Two motor controllers and a contactor have to be carried across the dry rear bay of a robot's hull, above its drive motors. Ledges on both walls offer M6 threads; from the centre between them, with y to the rear, these lie at x ±210, y ±54, and the ledges begin at x ±200. The controllers (110 × 190 mm, 1.5 kg each) sit at x ±125, the contactor (60 × 80 mm, 0.45 kg) at x 0, y 60, all with 4 mm flanges and M4 × 10 screws 6 mm inside their ends. The part enters through an opening 450 mm wide and 525 long, and the motors' tops lie 22 mm below the ledges' upper faces. Shocks reach 5 g, the controllers' metal cases are earthed through it, and 60 a year are needed.

A flat plate does the job: 440 × 250 mm, which drops through the opening with 5 mm on each side. It is laser-cut from 5052 aluminium and left bare. In a dry bay it needs no paint, and the bare surface earths the controllers' cases, provided that the painted ledges are bared under it.

The screws set the thickness. An M4 × 10 through a 4 mm flange has 6 mm left, so a 6 mm plate takes all of it, 1.5 diameters, without a nut or a tip pointing at the motors. Strength follows easily. At 5 g the units weigh 170 N; placed at mid-span of 420 mm that is 18 N m, or 12 MPa.

Four clearance holes match the ledges and six M4 threads the units. The two front corners are cut back by 36 × 52 mm.

The model, in build123d:

```python
"""Rear tray."""

from math import radians, sin, tan
from build123d import *

CLEAR = {3: 3.4, 4: 4.5, 5: 5.5, 6: 6.6, 8: 9, 10: 11, 12: 13.5, 16: 17.5}
TRAY_W = 440
TRAY_L = {"front": 136, "rear": 250}
TRAY_T = 6
TRAY_SCREW_X, LEDGE_HOLES = 210, (-54, 0, 54)
UNITS = {"Motor controller": (110, 190, 50), "Contactor": (60, 80, 55), "Computer": (150, 120, 45), "Radio": (100, 150, 35),
         "Converter": (150, 124, 50), "Zener barrier": (25, 100, 50), "Gas detector": (90, 110, 60), "Intercom": (90, 110, 55), "Junction box": (120, 74, 35)}
ON_TRAYS = {"front": [("Computer", -115, 0), ("Zener barrier", 0, 0)],
            "rear": [("Motor controller", -125, 0), ("Motor controller", 125, 0), ("Contactor", 0, 60)]}
BOARD_HOLES = (90, 70)
TRAY_BOARD = (115, 0)
CUT = Mode.SUBTRACT


def plane(origin, z=(0, 0, 1), x=None):
    return Plane(origin, x_dir=x or ((0, 1, 0) if abs(Vector(z).normalized().X) > 0.9 else (1, 0, 0)), z_dir=z)


def level(z, way=1):
    return plane((0, 0, z), (0, 0, way))


def grid(size, centre=(0, 0)):
    return [(centre[0] + i * size[0] / 2, centre[1] + j * size[1] / 2) for i in (-1, 1) for j in (-1, 1)]


def both_sides(half):
    """An outline that is symmetric about x = 0, from its right half."""
    return half + [(-p[0], *p[1:]) for p in reversed(half)]


def outline(corners):
    """A face through corners (x, y) or (x, y, radius)."""
    spots, runs = [Vector(*c[:2]) for c in corners], []
    for k, c in enumerate(corners):
        a, b = (spots[k - 1] - spots[k]).normalized(), (spots[(k + 1) % len(spots)] - spots[k]).normalized()
        half, r = radians(a.get_angle(b)) / 2, c[2] if len(c) > 2 else 0
        runs.append([spots[k] + a * (r / tan(half)), spots[k] + (a + b).normalized() * (r / sin(half) - r), spots[k] + b * (r / tan(half))] if r else [spots[k]])
    edges = []
    for run, after in zip(runs, runs[1:] + runs[:1]):
        edges += [Edge.make_three_point_arc(*run)] if len(run) > 1 else []
        edges += [Edge.make_line(run[-1], after[0])] if (run[-1] - after[0]).length > 1e-5 else []
    face = Face(Wire(edges))
    return face if face.normal_at().Z > 0 else -face


def drill(face, spots, d, depth, sink=0):
    """Holes into the piece being built, against the normal of the plane; sink is a countersink's diameter."""
    with Locations([face.location * Pos(*p) for p in spots]):
        Cylinder(d / 2, depth, align=(Align.CENTER, Align.CENTER, Align.MAX), mode=CUT)
        if sink:
            Cone(d / 2, sink / 2, (sink - d) / 2, align=(Align.CENTER, Align.CENTER, Align.MAX), mode=CUT)


def unit_screws(unit, x=0, y=0):
    return [(x, y + s * (UNITS[unit][1] / 2 - 6)) for s in (-1, 1)]


def tray_screws(bay):
    return both_sides([(TRAY_SCREW_X, y) for y in (LEDGE_HOLES[1:] if bay == "front" else LEDGE_HOLES[::2])])


bay = "rear"

with BuildPart() as plate:
    x, y = TRAY_W / 2, TRAY_L[bay] / 2
    extrude(outline(both_sides([(x - 36, -y, 12), (x, 52 - y, 12), (x, y, 12)])), TRAY_T)
    drill(level(TRAY_T), tray_screws(bay), CLEAR[6], TRAY_T)
    drill(level(TRAY_T), [p for unit in ON_TRAYS[bay] for p in unit_screws(*unit)], 4, TRAY_T)
    if bay == "front":
        drill(level(TRAY_T), grid(BOARD_HOLES, TRAY_BOARD), 3, TRAY_T)

result = plate.part
```
